In our nitrogen flow controller the sensor tube is 0.7 mm across and bent to a U, with heated windings on its top run. If one leg is warmer than the other, the sensor reads a flow that isn't there. This part evens out the legs' temperatures, and must touch neither the base below nor the housing above.

Take the top of the sensor base as zero. The legs stand 28 mm apart on centres and rise straight to 4 mm, where their bends begin. The housing's underside is at 3 mm. It is 22 mm long, centred between the legs, and stands on two spacers 4 mm across. These are 9.5 mm apart, one on each side of the tube's plane.

The part is fitted from the side before the housing goes on. It lies outside the gas and carries only its own weight, at 0 to 50 °C. The thin tube must not be strained. We need 3,000 a year.

Copper conducts heat far better than the steel tube. With 400 against 15 W/m·K and sections of 0.50 against 0.19 mm², a 0.8 copper wire carries about 70 times as much heat as the same length of tube. Wire also needs only cutting and two bends.

It is a U with legs 26.5 apart on centres. Their outer sides are then 27.3 apart, which is the space between the tube's legs, so they lie against the tube without pushing it. Solder fills the line of contact and carries the heat across.

The long run passes under the housing with its centre 1 above the base. That leaves 0.6 of air below and 1.6 above, so the strap links the legs to each other and not to the parts around them. Its ends turn up and stop at 4, where the tube starts to bend. With a bend radius of 1, each leg has 2 of straight wire to solder.

The model, in build123d:

```python
"""Thermal strap, drawn upside down: z = 0 is at its ends, 4 above the sensor base, and z points down to the base."""

from build123d import *

SPAN = 28
CAPILLARY_D = 0.7
STRAP_D = 0.8
STRAP_R = 1
STRAP_H = 3
span = SPAN - CAPILLARY_D - STRAP_D
height = STRAP_H
radius = STRAP_R
d = STRAP_D
bore = 0

with BuildPart() as p:
    with BuildLine(Plane.YZ):
        FilletPolyline((-span / 2, 0), (-span / 2, height), (span / 2, height), (span / 2, 0), radius=radius)
    with BuildSketch(Pos(0, -span / 2)):
        Circle(d / 2)
        if bore:
            Circle(bore / 2, mode=Mode.SUBTRACT)
    sweep()

result = p.part
```
